A 12 mm square bar turns 60° when the operator opens the crank's shutter on a breaker truck. This lever turns with it, yet slides 610 mm along it. If the breaker is closed, an 8 mm thick stop stands 46 to 54 mm to one side of the bar's axis, its top 15.5 mm below, and must halt the lever's downward turn almost at once. If it is open, the lever must carry an 8 mm pin, 48 mm from the axis and 100° ahead of the stop's side in the sense of turning, to lift a slide. A 14 mm pillar stands 30 mm to the stop's side and 20 mm above the axis. The lever sits on the end of a 22 mm steel tube that guides it. Allow for 5.4 Nm by hand. Build rate: 600 a year.

The two jobs give two arms on one flat plate. The blocking arm is 56 mm long, so it reaches over the whole stop, which ends at 54 mm.

Its width is squeezed from both sides. At 24 mm, the top edge passes 1 mm under the pillar and the lower edge waits 3.5 mm above the stop, so a closed breaker halts it after a few degrees.

The second arm tapers from the 30 mm hub to the 8 mm pin's hole, which is reamed for a press fit. The hub leaves 4 mm round the tube for the weld.

The square hole is 12.3 mm: free to slide, with little lost turn. Stress is trivial, about 7 MPa at 5.4 Nm, so 8 mm mild steel is enough. It is laser-cut, and zinc-plated once the tube is on.

CAD program (CadQuery, mm):

```python
"""Interlock lever."""

import math
import cadquery as cq


def polar(centre, radius, angle):
    return (centre[0] + radius * math.cos(math.radians(angle)), centre[1] + radius * math.sin(math.radians(angle)))


ZERO = (0, 0)
LEVER = 8
LOCK_BAR = 12
LIFTER_D = 8
LIFTER_ARM = (48, -100)
LIFTER = polar(ZERO, *LIFTER_ARM)

# A hub with a tapering arm to the lifter
hub_r = 15
r = LIFTER_D + 1
length, way = LIFTER_ARM
spread = 90 - math.degrees(math.asin((hub_r - r) / length))

arm = (
    cq.Workplane("XY")
    .moveTo(*polar(ZERO, hub_r, way + spread))
    .threePointArc(polar(ZERO, -hub_r, way), polar(ZERO, hub_r, way - spread))
    .lineTo(*polar(LIFTER, r, way - spread))
    .threePointArc(polar(LIFTER, r, way), polar(LIFTER, r, way + spread))
    .close()
    .extrude(LEVER)
)

lifter_hole = cq.Workplane("XY").moveTo(*LIFTER).circle(LIFTER_D / 2).extrude(LEVER)
lock_bar_hole = cq.Workplane("XY").rect(LOCK_BAR + 0.3, LOCK_BAR + 0.3).extrude(LEVER)

result = (
    cq.Workplane("XY")
    .box(56, 24, LEVER, centered=(False, True, False))
    .edges("|Z")
    .fillet(6)
    .union(arm)
    .cut(lifter_hole)
    .cut(lock_bar_hole)
)
```
